- Meters R-134a into the evaporator when a refrigerated bath runs at −30 °C: about 1.1 g/s, an estimate to be tested. It stays open at standstill, so that the pressures even out.
- Datum: mouth of the filter drier's branch, which opens along −Y. X is forward, Z up. Bore 2.3 mm; enter by 11 mm.
- Outlet: a vertical 2.3 mm hole in the evaporator's inlet plug, at X −139.3, Y −72. The plug's top is at Z 149; end 3 mm above it.
- Room: the fan begins at X 5.8, and the base floor is at Z −29. The compressor's starter box reaches Y −79. A hot pipe crosses overhead with its underside at Z 80.
- Up to 18 bar. Both ends are fixed, and their joints must never leak.
- 2,000 a year.

A long, narrow bore drops the pressure without moving parts and can't shut. I use copper tube of 2.2 mm outside and 0.8 mm bore, about 2.2 m long. Its flow is an estimate, so the length has to be confirmed by test.

- **Coil:** most of the length is wound on a mandrel, 12¼ turns at 25 mm radius. At 3 mm pitch the coil is only 39 mm high and passes under the hot pipe. The turns stand 0.8 mm apart.
- **Direction:** the tube arrives along −Y and must leave along −X. A left-handed coil with a quarter turn over does that without an extra bend.
- **Tail:** it runs back past the starter box with 6 mm to spare, then turns up to the plug on a 14 mm radius.
- **Ends:** 2.2 mm in 2.3 mm holes leaves 0.05 mm all round for brazing. The outlet stands 3 mm beyond the plug, so braze can't close the bore.

CAD program (build123d, mm):

```python
"""Fine capillary."""

from build123d import *

X, Y, Z = Vector(1, 0, 0), Vector(0, 1, 0), Vector(0, 0, 1)
BOTH = (-1, 1)
T, HEAVY = 1.2, 1.5  # sheet gauges
DECK_Z = 492
FOOT_H = 13
FLOOR_Z = FOOT_H + HEAVY
TANK_H = 200
TANK_T = 1
SPACER_H = 2
LINER_T = 16
FOAM_T = 17
TANK_Z = DECK_Z - T - SPACER_H
LINER_Z = TANK_Z - TANK_H - TANK_T - LINER_T
SHELF_Z = LINER_Z - FOAM_T
FINE_CAPILLARY = (2.2, 0.7, 14)
TWIN_PITCH = 3.4
SOCKET = 8
TUBE_PITCH = 36
LEVELS = 6
LINE_Y = 174
CORE_H = SHELF_Z - HEAVY - FLOOR_Z
CORE_Z = FLOOR_Z + CORE_H / 2
LEVEL_Z = [CORE_Z + (k - (LEVELS - 1) / 2) * TUBE_PITCH for k in range(LEVELS)]
COIL_Y = 82
LEG_Z = 185
COIL_IN = Vector(-108, COIL_Y)
CAPILLARY_R, CAPILLARY_PITCH, CAPILLARY_TURNS = 25, 3, 12.25
DRIER_AT, VALVE_AT = Vector(93, LINE_Y, LEVEL_Z[0]), Vector(-17, LINE_Y, LEVEL_Z[0])
CAPILLARY_AT = VALVE_AT - X * 30
DRIER_BRANCH = Vector(-60, -20)
FINE_AT = DRIER_AT + DRIER_BRANCH


def pipe(path, d, wall=None):
    with BuildPart() as p:
        with BuildSketch(Plane(path @ 0, z_dir=path % 0)):
            Circle(d / 2)
            if wall:
                Circle(d / 2 - wall, mode=Mode.SUBTRACT)
        sweep(path=path)
    return p.part


CAPILLARY_IN = SOCKET + 3  # its ends stand clear of the braze
TWIN_HOLES = [(X * (s * TWIN_PITCH / 2), Z) for s in BOTH]
CAPILLARY_END, FINE_END = (COIL_IN + q + Z * (LEG_Z + CAPILLARY_IN) - at for (q, _), at in zip(TWIN_HOLES, (CAPILLARY_AT, FINE_AT)))


def capillary(stock, end):
    with BuildLine() as line:
        coil = Helix(CAPILLARY_PITCH, CAPILLARY_TURNS * CAPILLARY_PITCH, CAPILLARY_R, mode=Mode.PRIVATE)
        coil = Location((end.X + CAPILLARY_R, -CAPILLARY_R, 0), (0, 0, 90)) * coil
        Line((CAPILLARY_IN, 0), coil @ 0)
        add(coil)
        FilletPolyline(coil @ 1, (end.X, end.Y, (coil @ 1).Z), end, radius=stock[2])
    return pipe(line.wire(), *stock[:2])


result = capillary(FINE_CAPILLARY, Vector(FINE_END.Y, FINE_END.X, FINE_END.Z)).mirror(Plane((0, 0, 0), z_dir=X - Y))
```
